Stiffener between leg and foot plate of a welded robot stand, two at each of four legs, so 960 a year.

Take the corner where the leg's outer face meets the top of the foot plate as datum. The leg is a 76.2 mm square tube with a wall of only 4.76, and stands 309 high above the plate before a frame bar crosses over it. The foot plate runs on for 87 mm beyond the leg's face on one side and 109 on the other; the same stiffener should fit both.

The farther floor anchor lies 79 mm out from the leg's face. In a crash it pulls with 9 kN, so the joint sees about 710 N m. The load comes from either direction. The finished stand is painted and used indoors.

The thin leg wall decides the shape. A stiffener pushes on it with the joint's moment divided by about two thirds of the length that lies against the leg. At 210 mm high, less 10 for the cut inner corner, that is 710 / 0.133 = 5.3 kN; at 100 mm high it would be nearly 12 kN. So the piece is tall and narrow: 210 up the leg and 80 along the foot, which fits the shorter ledge of 87.

It is S235 plate, 9.53 thick, laser-cut and welded along both straight edges. The plate itself is hardly loaded: 710,000 / (9.53 × 200² / 6) = 11 MPa at the leg.

The sloping edge ends in blunt tips 8 mm wide instead of points, so the weld has metal to end on. The outer corners are rounded 3 and the piece is tumbled, since hands and paint both meet these edges.

The inner corner is cut off by 10 × 10 mm. The leg's own fillet weld to the foot plate, about 5 mm wide, runs through there and would hold a square corner about 2.5 mm off both. The cut passes the weld with 3.5 mm to spare. It leaves 200 mm on the leg and 70 on the foot, and costs little: with the full 210 on the leg the push would still be 5.1 kN.

The part in CadQuery (millimetres):

```python
"""Gusset."""

import cadquery as cq

GUSSET_HIGH, GUSSET_WIDE, GUSSET_TIP, GUSSET_THICK = 210, 80, 8, 9.53
GUSSET_CORNER = 10  # cut off the inner corner, clear of the weld between leg and foot

GUSSET_OUTLINE = [
    (GUSSET_CORNER, 0),
    (GUSSET_WIDE, 0),
    (GUSSET_WIDE, GUSSET_TIP),
    (GUSSET_TIP, GUSSET_HIGH),
    (0, GUSSET_HIGH),
    (0, GUSSET_CORNER),
]

result = (
    cq.Workplane("XY")
    .polyline(GUSSET_OUTLINE)
    .close()
    .extrude(GUSSET_THICK)
    .edges(
        cq.selectors.NearestToPointSelector((GUSSET_WIDE, GUSSET_TIP, GUSSET_THICK / 2))
        + cq.selectors.NearestToPointSelector((GUSSET_TIP, GUSSET_HIGH, GUSSET_THICK / 2))
    )
    .fillet(3)
)
```
